We need the supports that hold up the upper shell of a floor cleaning robot. Four stand on a flat aluminium tray, 2.66 mm thick with a 6.6 mm hole at each place. They carry the floor of the plastic shell, which is 4 mm thick and has a 10.5 mm hole above each tray hole. An M6 x 16 screw comes up through the tray into each support, and another goes down into its top, through an 18 mm washer that holds the floor down and a sleeve, 9 mm across and 4 mm long, that stands in the floor's hole and takes the screw's clamping force. The tray's top and the underside of that floor are 322.3 mm apart.

People lean on the robot's top with 300 N, as far as 100 mm ahead of the front pair: take 550 N straight down on one support, and 100 N sideways shared by all four. The shell comes off for major service, so the top joint must stand being undone. Leaks from the water tanks may wet the foot. That makes 6,000 a year.

The part is a straight strut between two flat faces, so I saw it from round 6061-T6 bar, 15.875 mm across and 322.3 long, and leave the outside as drawn. Each end gets a blind M6 thread 16 mm deep, so the shell can be unscrewed from above without disturbing the foot.

The top end sets the diameter. Around the 10.5 mm hole it leaves a ring of 111 mm², which presses on the plastic with 550 / 111 = 5 MPa. Buckling is far off: even with a free top the bar stands about 5,100 N. Sideways I count on the foot alone, because the top screw clamps the sleeve and the plastic floor can tilt: 25 N per pillar then bends it by 1.3 mm at about 21 MPa, which 6061-T6 bears easily. Bare aluminium is enough for an occasional wetting. Length is the one size that matters, because all four must carry the shell level.

CAD program (build123d, mm):

```python
"""Pillar."""

from build123d import *

SHEET = 2.66
WALL = 4
WELL_Z = 620
TRAY_Z = 291
TRAY_TOP = TRAY_Z + SHEET
PILLAR_D = 15.875


def level(z):
    return Plane.XY.offset(z)


def rounds(plane, places, d, length, taper=0, mode=Mode.ADD):
    """Feature: round bosses, standing on a plane."""
    with BuildSketch(plane) as sketch:
        with Locations(*places):
            Circle(d / 2)
    extrude(sketch.sketch, amount=length, taper=taper, dir=plane.z_dir, mode=mode)


def holes(plane, places, d, length=None):
    """Feature: holes from a plane, so far along its normal; without a length, through all."""
    rounds(plane if length else plane.offset(-800), places, d, length or 1600, mode=Mode.SUBTRACT)


POST_THREAD = 16
PILLAR_H = WELL_Z - WALL - TRAY_TOP


def tapped_ends(length, d=6, depth=POST_THREAD):
    """Feature: a blind tapped hole in each end."""
    holes(level(0), [(0, 0)], d, depth)
    holes(level(length - depth), [(0, 0)], d, depth)
    holes(level(0), [(0, 0)], d - 1, depth + 3)
    holes(level(length - depth - 3), [(0, 0)], d - 1, depth + 3)


with BuildPart() as pillar:
    rounds(level(0), [(0, 0)], PILLAR_D, PILLAR_H)
    tapped_ends(PILLAR_H)

result = pillar.part
```
